Four battery blocks travel as one pack in a road sweeper. Each is 345 × 190 mm in plan and weighs 27 kg. They stand in a row at 285 mm pitch, with the 345 side along the vehicle. I need the tray under them.

The datum is the pack's centre; x runs along the vehicle, y across.
- The tray slides along y on two steel angles. Their upright legs face each other 382 apart, and each has a level shelf 35 wide inside it.
- The +x shelf is the one to bolt to, through M8 clearance holes at x 170, y ±547.
- A clamp bar over the blocks is pulled down by M8 rods at x 0, y ±547. With their nuts they reach 12 below the tray's floor.
- Two frame rails, 40 wide, run along x under the tray at y ±350. Their tops are 5 below its floor.
- A locating grid, 362 × 1,062, is fixed on the tray's floor. It is 4 thick and has seven closed windows: one round each block and one in each gap between them.

Keep within y ±590. The pack is lifted by its ends during assembly. Allow for 3 g bumps and dripping water. 50 a year.

The blank is 3 mm S235, laser-cut and folded up along its two long sides only.

At 381 mm wide it runs between the angles with 0.5 on each side. With the clamp rods in, it can't slide in from the side: they would strike the frame rails by 7 mm. The clamped pack is lowered between the angles instead. To slide in, the tray must go in bare: blocks, clamp bar and rods follow once it is home. Between the bends 366 mm stay flat, enough for the 362 grid. The length of 1,120 leaves 13 mm beyond the bolts.

At 3 g the blocks load the floor between the shelves, 312 mm apart. That is 2.8 N for each millimetre of tray length, and about 75 MPa.

The 60 mm sides stiffen the tray when the pack is lifted by its ends. About 1.2 kN over 1.12 m gives 168 N m, or 26 MPa at their top edges.

The ends stay flat. A folded end's bend would begin 5.5 mm from the bolts' centres, under their heads. Open ends also let water run off, but only from outside the grid. Its seven closed windows would hold water up to 4 mm deep round the blocks, so eleven 8 mm holes drain them through the floor. They lie at x 140, 12 mm clear of the shelf. Three lie in the gaps' windows, at y 0 and ±285. A block would cover a hole in the middle of its window, so each block gets one under either long edge: at y ±47.5, ±237.5, ±332.5 and ±522.5. Those at ±332.5 drip on the edges of the frame rails, 5 below.

Four 9 mm holes take the two fixing bolts and the two clamp rods.

The part in FreeCAD (millimetres):

```python
"""Battery tray."""

import math

import FreeCAD as App
import Part
from FreeCAD import Vector

SIDES = (-1, 1)  # left, right
PANEL = 3
CLEAR = {3: 3.2, 5: 5.5, 6: 6.6, 8: 9, 10: 11, 12: 13}  # clearance holes
CELL = (345, 190, 265)
TRAY_HALF = 560
TRAY_W = CELL[0] + 36
TRAY_BOLT = (170, 547)
HOLD_Y = 547
CELL_PITCH = 285
DRAIN_D, DRAIN_X = 8, 140  # beside the shelf, not over it


def holes(shape, d, points, low=-1, high=PANEL + 1):
    return shape.cut([Part.makeCylinder(d / 2, high - low, Vector(x, y, low)) for x, y in points])


def fold(x, t, bend, height, low, high):
    """The bend and the upright wall of a sheet of thickness t that is flat up to x, between two places along y."""
    outer = bend + t
    c = math.sqrt(0.5)

    def arc_middle(radius):
        return Vector(x + radius * c, low, outer - radius * c)

    a = Vector(x, low, 0)
    b = Vector(x + outer, low, outer)
    top_out = Vector(x + outer, low, height)
    top_in = Vector(x + bend, low, height)
    d = Vector(x + bend, low, outer)
    e = Vector(x, low, t)
    wire = Part.Wire([
        Part.Arc(a, arc_middle(outer), b).toShape(),
        Part.makeLine(b, top_out),
        Part.makeLine(top_out, top_in),
        Part.makeLine(top_in, d),
        Part.Arc(d, arc_middle(bend), e).toShape(),
        Part.makeLine(e, a),
    ])
    return Part.Face(wire).extrude(Vector(0, high - low, 0))


def box_tray(length, width, t, height):
    """A sheet on z = 0 with its two long edges folded up to a height; the corners stay open."""
    bend = 1.5 * t
    x = length / 2 - bend - t
    base = Part.makeBox(2 * x, width, t, Vector(-x, -width / 2, 0))
    right = fold(x, t, bend, height, -width / 2 + 1, width / 2 - 1)
    left = right.mirror(Vector(0, 0, 0), Vector(1, 0, 0))
    return base.multiFuse([left, right]).removeSplitter()


def tray_bolts():
    return [(TRAY_BOLT[0], s * TRAY_BOLT[1]) for s in SIDES]


def drains():
    """One in each gap between the blocks, and one under either long edge of each block, for each window of the grid is closed."""
    gaps = [(DRAIN_X, k * CELL_PITCH) for k in (-1, 0, 1)]
    return gaps + [(DRAIN_X, k * CELL_PITCH + s * CELL[1] / 2) for k in (-1.5, -0.5, 0.5, 1.5) for s in SIDES]


part = box_tray(TRAY_W, 2 * TRAY_HALF, PANEL, 60)
part = holes(part, CLEAR[8], tray_bolts() + [(0, s * HOLD_Y) for s in SIDES])
part = holes(part, DRAIN_D, drains())

result = part
Part.show(result)
```
